- Keeps fingers out of the place where a wheel's teeth run down into a worm's housing, and covers the open end of the worm's bearing.
- Datum: the worm's axis, on the front face of its bearing block.
- The block is 46 mm wide, centred on the axis. It has two M5 threads 15 mm above and below the axis, both 17 mm out from it.
- On the far side from those threads, a frame wall stands 45 mm from the axis. The block's foot, the last 22 mm before that wall, is 70 mm wide. On the threads' side, the housing's sheet ends 30 mm out.
- The wheel's tip radius is 170 mm at the rim's sides and 167.4 mm in its hollow middle. Its tooth spaces are 12 mm deep and 14 mm wide at the tips. Its centre is 185 mm above the worm's axis and 92 mm behind the block's face.
- It is only half a wheel: at the end of its travel, its trailing end, cut through a tooth space, has run 33 mm in behind the block's face. The rim moves at up to 9.4 mm/s, and only while a button is held.
- A hand may lean on it with 250 N.
- 60 a year, near spatter and grease.

Everything to be covered lies behind one flat face, so a flat plate does it: 3 mm S235, laser-cut and painted, with no bend.

It measures 61 x 74 mm. Sideways it runs from 1 mm short of the frame wall to the outside of the housing's sheet. Downward it ends with the block's 46 mm. Upward it reaches 38 mm above the worm's axis, which leaves about 3.4 mm to the tooth tips at the rim's sides and 6 mm in its middle.

That does not keep every finger out. From the plate's edge to the bottom of a tooth space it is 15.5 mm, so a fingertip lying between two teeth is carried down and crushed on the edge. Over the last 11 degrees of travel the half wheel's end lies behind the plate and leaves up to 33 mm open; on its way back it shears a finger against the same edge. A higher plate cures neither, as the teeth must pass it.

The wheel's designer is therefore asked to carry the outer 50 mm of the wheel on for 15 degrees past that end, without teeth and at the same 170 mm radius. At the end of travel 12 degrees reach the plate's outer face, and 3 are left for overrun. The plate's edge then has the rim before it all the way, and the wheel's end no longer passes it.

The spaces between the teeth stay open. The designer of the controls is asked to fix the button that moves the wheel at least 2 m from it and in sight of it, so that whoever holds the button cannot reach the teeth. Anyone else still depends on that person's eyes. No shape of this plate cures that, so the lead engineer has to choose: accept it, or add a switch mat that stops the wheel while anyone stands within reach of it.

The upper 15 mm stand free above the block over 53 mm of the width; the block's foot backs the rest. With 250 N on the edge they see 250 x 15 / (53 x 3 x 3 / 6) = 47 MPa, and S235 yields at 235. Two 5.5 mm holes match the block's threads, and the corners have a 2 mm radius so that they do not cut a hand.

The part in OpenSCAD (millimetres):

```openscad
// Nip guard. It shuts the front of the worm's housing and covers the bearing's end.
//
// x runs up from the worm's axis and y away from the frame wall. z = 0 is the outer face; z = 3 lies on the block's front face.

$fn = 96;

RAIL_Y = 225;
SIDE_T = 10;
SIDE_IN = RAIL_Y - SIDE_T / 2;
CLEAR_5 = 5.5;  // ISO 273 clearance hole
WHEEL_Y = -175;
BLOCK_W = 46;
WORM_GUARD_T = 2;
WORM_GUARD_R = 28;
// on the worm block's front, up to 3.4 from the tooth tips, where they run in
NIP_T = 3;
NIP_TOP = 38;
NIP_SCREWS = [30, 17];
BLOCK_REACH = SIDE_IN + WHEEL_Y;  // from the side plate to the worm
NIP_HOLES = [for (side = [-1, 1]) [side * NIP_SCREWS[0] / 2, NIP_SCREWS[1]]];
CORNER_R = 2;
eps = 0.01;

module rounded_rectangle(size, r) {
    offset(r = r)
        translate([r, r])
            square([size[0] - 2 * r, size[1] - 2 * r]);
}

module guard() {
    difference() {
        linear_extrude(height = NIP_T)
            translate([-BLOCK_W / 2, 1 - BLOCK_REACH])
                rounded_rectangle([NIP_TOP + BLOCK_W / 2, BLOCK_REACH - 1 + WORM_GUARD_R + WORM_GUARD_T], CORNER_R);
        for (p = NIP_HOLES)
            translate([p[0], p[1], -eps])
                cylinder(h = NIP_T + 2 * eps, d = CLEAR_5);
    }
}

guard();
```
